Inside a breaker's tank, each phase has a current transformer round the inner end of its bushing. The case protects the winding, carries its terminals and mounts them on the wall. Heights are from the bushing's axis, depths from the wall's inner face, in mm.

- Winding with core: a ring 126 outside, 66 inside and 33 deep, about 1.7 kg.
- Bushing: 56 across at the wall, 53 at depth 41.
- Two posts on the wall, 14 across and 31 long, tapped M8, at 78 above and below the axis.
- Next transformer: 135 to either side.
- Stiffening rib along the wall, over the transformers: 35 deep, its underside at height 116.
- Two brass terminals, 9 across and 16 long, tapped M4 from above. Their tops are at height 80 and depth 21.5, 26 and 42 toward the breaker's front.
- The tank is pumped empty, then filled with SF6; -40 to +40 °C.
- 9,000 a year are needed.

Winding, terminals and mounting have to become one solid piece that also stands vacuum, so I gel epoxy round the winding and both terminals. The skin is 3 to 3.5 mm thick.

Sideways there is hardly any room: 133 mm outside leaves 2 mm to the next case. The two mounting ears therefore point up and down. They are 10 mm thick and sit on the ends of the posts, while the body reaches back between the posts to 2 mm from the wall. The bore, 59 mm at its narrowest, keeps at least 2 mm off the bushing.

A block on top, 32 mm wide and 19 mm deep, holds both terminals beside the upper ear. Their screws go in from above, but the wall's rib lies 36 mm over them, so they are turned with an open spanner from the middle of the tank.

The mould parts in the plane where the ears meet the posts. From there outside and bore taper by 1 degree both ways, so that both halves draw off them. Straight, the block's sides and the ears' holes would stick, so they have the same 1 degree: the block narrows toward the wall by 0.3 mm a side over its 19 mm, and the holes widen from 9 mm at the posts by 0.2 mm a side over the ears' 10 mm. The block's top stays straight, level with the terminals. A loose plate forms it and its round edges, holds the terminals by their threads and comes off upward first.

The model, in CadQuery:

```python
"""Phase case.

The origin lies on the bushing's axis at depth 41. x runs toward the breaker's front, y up, and z toward the wall.
"""

import math
import cadquery as cq


def polar(radius, angle, centre=(0, 0)):
    return (centre[0] + radius * math.cos(math.radians(angle)), centre[1] + radius * math.sin(math.radians(angle)))


SIDES = (-1, 1)
CLEAR = {4: 4.5, 5: 5.5, 6: 7, 8: 9, 10: 11}  # ISO 273 clearance holes
CT_WIDE = 39
CT_BORE = 60
CT_D = 132  # phase ring
CT_SKIN = 3
CT_COPPER = 3  # from the core to the outside of its winding
CT_EAR_Z = 78
CT_EAR_T = 10
CT_WIRE = 1.6
CT_TERMINALS = (26, 42)
CT_TOP = 80
CT_INSERT = (9, 16)
CT_CUP = (1.7, 3)


def ct_wound():
    """Core and winding as one, with the wire's two ends led up to the terminals."""
    wound = (
        cq.Workplane("XY", origin=(0, 0, CT_SKIN))
        .circle(CT_D / 2 - CT_SKIN)
        .circle(CT_BORE / 2 + CT_SKIN)
        .extrude(CT_WIDE - 2 * CT_SKIN)
        .faces("|Z").edges().fillet(CT_COPPER)
    )
    start = CT_TOP + CT_CUP[1] - CT_INSERT[1] - 0.1
    for x in CT_TERMINALS:
        rim = math.sqrt((CT_D / 2 - CT_SKIN - 1) ** 2 - x * x)
        wire = cq.Workplane("XZ", origin=(x, start, CT_WIDE / 2)).circle(CT_WIRE / 2).extrude(start - rim)
        wound = wound.union(wire)
    return wound


def terminal_slug(x):
    d, length = CT_INSERT
    return (
        cq.Workplane("XY", origin=(x, CT_TOP, CT_WIDE / 2))
        .polyline([(0, -length), (d / 2, -length), (d / 2, -7), (d / 2 - 1, -7),
                   (d / 2 - 1, -5), (d / 2, -5), (d / 2, 0), (0, 0)])
        .close()
        .revolve(360, (0, 0, 0), (0, 1, 0))
    )


# Ring, drafted both ways from the plane where the ears meet the posts
draft = math.tan(math.radians(1))
low, high = CT_EAR_T * draft, (CT_WIDE - CT_EAR_T) * draft
outer, inner = (CT_D + 1) / 2, (CT_BORE - 1) / 2
part = (
    cq.Workplane("XZ")
    .polyline([(inner + low, 0), (outer - low, 0), (outer, CT_EAR_T),
               (outer - high, CT_WIDE), (inner + high, CT_WIDE), (inner, CT_EAR_T)])
    .close()
    .revolve(360, (0, 0, 0), (0, 1, 0))
    .faces("|Z").edges().fillet(CT_SKIN)
)

# Ears
root, tip = (0, CT_D / 2 - 8), (0, CT_EAR_Z)
lean = math.degrees(math.asin((16 - 11) / (tip[1] - root[1])))
ear = (
    cq.Workplane("XY", origin=(0, 0, CT_EAR_T))
    .moveTo(*polar(16, lean, root))
    .lineTo(*polar(11, lean, tip))
    .threePointArc(polar(11, 90, tip), polar(11, 180 - lean, tip))
    .lineTo(*polar(16, 180 - lean, root))
    .threePointArc(polar(16, -90, root), polar(16, lean, root))
    .close()
    .extrude(-CT_EAR_T, taper=1)
)
part = part.union(ear).union(ear.mirror("XZ"))
holes = (
    cq.Workplane("XY")
    .pushPoints([(0, s * CT_EAR_Z) for s in SIDES])
    .circle(CLEAR[8] / 2 + low)  # drafted too, narrowest at the posts
    .extrude(CT_EAR_T, taper=1)
)
part = part.cut(holes)

# Terminal block, its sides drafted toward the wall; a loose plate forms its straight top
first, last = (x + s * 8 for x, s in zip(CT_TERMINALS, SIDES))
back = CT_WIDE - CT_EAR_T
slope = (back - CT_EAR_T) * draft
block = (
    cq.Workplane("XZ", origin=(0, CT_TOP, 0))
    .polyline([(first, CT_EAR_T), (last, CT_EAR_T), (last - slope, back), (first + slope, back)])
    .close()
    .extrude(CT_TOP - CT_BORE / 2)
    .faces(">Y").edges("not |X").fillet(3)
)
part = part.union(block).cut(ct_wound())
for x in CT_TERMINALS:
    part = part.cut(terminal_slug(x))

result = part
```
